A robot's front bumper has a plastic strip and a corner roller on each side. Design what carries them from the bumper beam, above and below: four places, 240 pieces a year, ideally all alike.

Datum: the robot's middle, on the line of the beam's screws; x outward, y forward.

- Beam: 23 high, out to x 150, M5 threads at x 100 and 135, y 0.
- Strip: 23 high, M4 threads at x 116, 185, 255, y 46, front face at y 60.
- Roller: 50 across on an M6 bolt at (295, 43).
- Scanner bracket: out to x 44.3. Body panel: at y -9.
- Tyre: from x 217 outward, reaching y 17.

The robot may lean on one roller with 200 N. Indoor use, scuffed daily.

If every hole goes straight through, one flat plate fits all four places by turning it over. That makes it a single laser-cut part, 3 mm 5052-H32, anodised so that scuffs don't peel.

Two plates sandwich the strip and the roller. The root, between x 45 and 150, lies on the beam and clears the scanner bracket by 0.7. Outside the beam an arm about 26 deep runs on to the roller, 12 ahead of the tyre. A radius of 25 leads from root to arm.

With 200 N on the roller, 145 outside the beam, the pair sees 29 N m on 676 mm³, or 43 MPa. The alloy yields at about 190.

The front edge stays 5 behind the strip's face, and the end is rounded at 11 round the roller's bolt. Plastic and roller therefore touch first. A spare hole lies between the two root screws.

CAD program (CadQuery, mm):

```python
"""Bumper plate. The upper left one; the lower left lies the same way up, and turned over it is the right ones.

Here y points to the rear, and the line of the beam's screws is at y -178; z 0 is half way up the beam.
"""

import cadquery as cq

CLEARANCE = {3: 3.4, 4: 4.5, 5: 5.5, 6: 6.6, 8: 9, 10: 11}
FRONT_Y = -169
BEAM_H = 23
BEAM_X = 150
BUMPER_T, BUMPER_IN, BUMPER_FRONT, BUMPER_BACK, BUMPER_ROOT_Y, BUMPER_ROOT_X = 3, 45, -233, -207, -178, (100, 135)
STRIP_SCREW_Y = -224
STRIP_SCREW_X = (116, 185, 255)
ROLLER_X = 295
ROLLER_Y = -221

root = FRONT_Y - 1
line = [(BUMPER_IN, root), (BUMPER_IN, BUMPER_FRONT), (ROLLER_X + 11, BUMPER_FRONT), (ROLLER_X + 11, BUMPER_BACK - 3), (ROLLER_X - 20, BUMPER_BACK), (BEAM_X, BUMPER_BACK), (BEAM_X, root)]
radii = [2, 4, 11, 11, 0, 25, 2]

plate = cq.Workplane("XY", origin=(0, 0, BEAM_H / 2)).polyline(line).close().extrude(BUMPER_T)
for (x, y), radius in zip(line, radii):
    if radius:
        corner = cq.selectors.NearestToPointSelector((x, y, BEAM_H / 2 + BUMPER_T / 2))
        plate = plate.edges("|Z").edges(corner).fillet(radius)

plate = (
    plate.faces(">Z")
    .workplane(origin=(0, 0, 0))
    .pushPoints([(x, BUMPER_ROOT_Y) for x in (*BUMPER_ROOT_X, sum(BUMPER_ROOT_X) / 2)])  # the middle one is spare
    .hole(CLEARANCE[5])
    .pushPoints([(x, STRIP_SCREW_Y) for x in STRIP_SCREW_X])
    .hole(CLEARANCE[4])
    .pushPoints([(ROLLER_X, ROLLER_Y)])
    .hole(CLEARANCE[6])
)

result = plate
```
